We need a seal between a robot joint's housing and its screwed cap, good for IP54 and for being opened now and then at a rental depot. Three go into each arm, so 3,000 a year.

The housing's end face is a ring, 79 mm outside and 72.6 mm inside. At each of the four screws, on a 71 mm circle, a lug 9.5 mm wide widens it inward to 30.75 mm from the centre.

The cap has a recess 0.8 mm deep and 77.2 mm across. Solid lands, 5 mm wide with round ends, reach in from its rim round the screws to 33 mm from the centre. Their corners at the rim are rounded to 2.5 mm. Inward, the cap's flat underside goes on to a diameter of 57.2 mm. Expect splashes, dust and some grease.

NBR stands grease and recovers after the cap has been opened. A flat shape in sheet rubber suits a steel-rule die.

The sheet is 1 mm thick. In the 0.8 mm recess it is squeezed by 20 %, while the cap's solid lands carry the screws.

The outline follows the recess with 0.2 mm of play, so the gasket drops in and has a little room to spread. It is 76.8 mm across and passes inside the screws, so no screw hole needs sealing. At a screw it bears on the lug over 2 mm, and on the housing wall between screws over 2.1 mm, so the seal is about equally wide all round.

The inner edge is a plain 59.9 mm circle. That keeps 2.8 mm of rubber at the four narrow places, so the gasket can be handled in one piece.

The model, in CadQuery:

```python
"""Small cap gasket."""

import cadquery as cq

CAP_SCREWS = 4
CAP_LIP = 0.9
GASKET_T = 1
GASKET_PLAY = 0.2
GASKET_BRIM = 0.8
LAND_W, LAND_RADIUS = 5, 2.5  # solid lands under the cap screws, which set the gasket's squeeze


class Size:
    """One size of joint."""

    def __init__(self, d, disc_d, cap_pcd):
        self.d = d  # housing
        self.disc_d = disc_d  # centre of the cap
        self.cap_pcd = cap_pcd
        self.lip_d = self.d - 2 * CAP_LIP


SMALL = Size(d=79, disc_d=61.5, cap_pcd=71)


def gasket_seat(j, play=0.0):
    """The gasket's outline runs inside the lip of the ring and round the lands of its screws"""
    radius = j.lip_d / 2 - play
    width = LAND_W + 2 * play
    return (
        cq.Workplane("XY")
        .transformed(rotate=(0, 0, 45))
        .circle(radius)
        .extrude(GASKET_T)
        .polarArray(j.cap_pcd / 2 + 3, 0, 360, CAP_SCREWS)
        .slot2D(6 + width, width)
        .cutBlind(GASKET_T)
        .edges("|Z")
        .filter(lambda e: e.Center().Length > radius - 0.1)
        .fillet(LAND_RADIUS - play)
    )


j = SMALL

result = (
    gasket_seat(j, GASKET_PLAY)
    .faces(">Z")
    .workplane(origin=(0, 0, 0))
    .hole(j.disc_d - 2 * GASKET_BRIM)
)
```
